One pole of our surge cartridge plugs into the base through this contact, which is soldered to a gas tube inside. x and y count from the cartridge's middle, z from the underside of the plastic sole that the contact passes through.

The socket is at x 0, y 16, with its grip line at z -3.6. Its two leaves are 8 mm wide and stand 0.6 apart when free. Each must be spread 0.3 mm, and then presses with 38 N at a friction of about 0.35. The way in is a slot 8.5 x 1.6 mm.

The sole is 1.3 mm thick, with a slit 1.26 wide that runs in from the -x side to x -0.4. The tube's face looks toward +x at x 0.5, centred at y 1.5, z 8.1, and is flat over 19.2 mm diameter. A plastic wall stands at x 1.8. Allow 0.1 mm for solder.

Plugging mustn't load the solder joint. A surge carries 156,000 A²s. Plan for 50,000 a year, one per cartridge, at -40 to 70 °C.

Thickness follows from the socket: 0.6 + 2 × 0.3 = 1.2 mm. The same 1.2 mm, with 0.1 of solder, fills the space between tube and wall, so one strip of copper serves both ends.

The tongue is 8 mm wide and reaches 3.3 mm past the grip line, with rounded tip corners. Above the sole the strip turns 90° into a flag that lies on the tube's face. The flag is 13.3 mm high and ends at y -4.5, so its corners stay on the flat.

The blade slides into the slit from the side. There it narrows to 3.6 mm, which leaves a shoulder under the sole, while the flag's lower edge sits on top. So the sole takes the plugging forces, about 2 × 38 × 0.35 = 27 N of friction, and spares the solder.

That neck is the hottest place: 156,000 A²s × 17.2 nΩ m / ((4.3 mm²)² × 3.45 J/cm³K) is about 42 K, which copper bears easily.

A progressive die blanks it and bends it to a 1 mm inner radius. Tin plate serves contact and solder.

CAD program (FreeCAD, mm):

```python
"""Tube blade. The blade whose flag is soldered to the gas tube

The sole's underside, z 0 in the brief, is at z 21.4 here.
"""

import FreeCAD as App
import Part
from FreeCAD import Vector

POCKET_Z = 17.3
SHROUD_Z = POCKET_Z + 4
BLADE_Y, BLADE_T, BLADE_X, BLADE_R, BLADE_TIP = 16, 1.2, 4, 1, 14.5
STEP_Z = (SHROUD_Z + 0.1, SHROUD_Z + 1.4)
WEB_X = (1.8, 2.8)
SHANK_X = -5.5
FLAG_X, FLAG_Y, FLAG_Z = WEB_X[0] - BLADE_T / 2, -4.5, 36
TUBE_BLADE_LINE = [(SHANK_X, BLADE_Y), (FLAG_X, BLADE_Y), (FLAG_X, FLAG_Y)]
TUBE_LOCK_X = FLAG_X - BLADE_T / 2 - BLADE_R


def pad(outline, way):
    """Extrudes an outline of corners (point, radius) along a way and rounds the edges at its corners."""
    points = [p for p, r in outline]
    solid = Part.Face(Part.makePolygon(points + points[:1])).extrude(way)
    for p, r in outline:
        if r:
            middle = p + way * 0.5
            solid = solid.makeFillet(r, [e for e in solid.Edges if (e.CenterOfMass - middle).Length < 1e-4])
    return solid


def band(line, t, r):
    """The outline of a strip of thickness t that is bent along a centre line with the inner radius r.

    The line runs along +x, then along -y."""
    (x0, y0), (x1, y1), (x2, y2) = line
    h = t / 2
    return [
        (x0, y0 + h, 0),
        (x1 + h, y1 + h, r + t),
        (x2 + h, y2, 0),
        (x2 - h, y2, 0),
        (x1 - h, y1 - h, r),
        (x0, y0 - h, 0),
    ]


def tube_tongue():
    """Its shoulder lies under the carrier's sole."""
    return [
        (-BLADE_X, BLADE_TIP, 1),
        (BLADE_X, BLADE_TIP, 1),
        (BLADE_X, STEP_Z[0], 0),
        (TUBE_LOCK_X, STEP_Z[0], 0),
        (TUBE_LOCK_X, STEP_Z[1], 0),
        (SHANK_X, STEP_Z[1], 0),
        (-BLADE_X, STEP_Z[0], 0),
    ]


flag = pad(
    [(Vector(x, y, STEP_Z[1]), r) for x, y, r in band(TUBE_BLADE_LINE, BLADE_T, BLADE_R)],
    Vector(0, 0, FLAG_Z - STEP_Z[1]),
)
tongue = pad(
    [(Vector(x, BLADE_Y - BLADE_T / 2, z), r) for x, z, r in tube_tongue()],
    Vector(0, BLADE_T, 0),
)

result = flag.fuse(tongue)
Part.show(result)
```
